Between a shaft's hub and the ball that the user pulls, a hardness stand needs a rod. One end is pressed into a 7.98 mm socket whose floor lies 5 mm past the shaft's axis, and the other carries a 32 mm ball knob with an M6 insert threaded 9 mm deep, its centre 13 mm beyond its seat and 147 mm from the shaft's axis along the rod. The ball may be pulled sideways with 100 N, of which the hub's mouth sees a lever of about 138 mm. It is gripped by damp hands, and 1,000 a year are wanted.

The socket suggests a Ø8 mm rod, and the bending has to allow it. At the hub's mouth the moment is 100 N × 138 mm = 13.8 N m. A Ø8 mm rod sees 275 MPa, which drawn C45 bar carries with a good margin; a Ø6 mm rod would see about 650 MPa and bend. So I use bright C45 bar at its full 8 mm, and the socket's size gives a 0.02 mm press. That holds only for a bar of exactly 8 mm: bright bar to h9 may be 0.036 mm under, and then lies 0.016 mm loose in the socket. The rod as drawn has a plain end and could come out in the user's hand. Before it is made, it must get a band of fine knurl, rolled 0.15 mm deep and 5 mm long, starting 2 mm from the pressed end.

From the socket's floor to the ball's seat is 5 + 147 − 13 = 139 mm. There the rod steps down to an M6 thread 8 mm long, 1 mm short of the insert's depth, so the ball seats on the shoulder before the thread bottoms. A relief groove behind the thread lets it do so. The other end has a 0.5 mm chamfer to start the press. The rod is polished and chromed for the hand.

The model, in build123d:

```python
"""Lever rod. The origin is at the socket's floor, 5 mm past the shaft's axis; the ball's end is up."""

from build123d import *

LOW = Align.CENTER, Align.CENTER, Align.MIN
HIGH = Align.CENTER, Align.CENTER, Align.MAX
DOWN = Rot(180, 0, 0)
PITCH = {3: 0.5, 4: 0.7, 5: 0.8, 6: 1, 7: 0.5, 8: 1.25, 10: 0.75}  # M7 and M10 are fine threads
RELIEF_W = 1.5  # groove between a thread and its shoulder
EDGE = 0.5  # usual chamfer
ROD_D = 8
ROD_L = 139
ROD_M = 6
ROD_THREAD = 8


def relief_d(m):
    return m - 1.4 * PITCH[m]


def threaded_stem(m, length, relief=RELIEF_W):
    """A thread that points down from a shoulder at z = 0, with its relief and lead-in."""
    with BuildPart() as stem:
        with Locations((0, 0, -relief)):
            Cylinder(m / 2, length - relief, align=HIGH)
        chamfer(stem.edges().group_by(Axis.Z)[0], (m - relief_d(m)) / 2)
        Cylinder(relief_d(m) / 2, relief, align=HIGH)
    return stem.part


with BuildPart() as rod:
    Cylinder(ROD_D / 2, ROD_L, align=LOW)
    chamfer(rod.edges().group_by(Axis.Z)[0], EDGE)
    add(Pos(0, 0, ROD_L) * DOWN * threaded_stem(ROD_M, ROD_THREAD))

result = rod.part
```
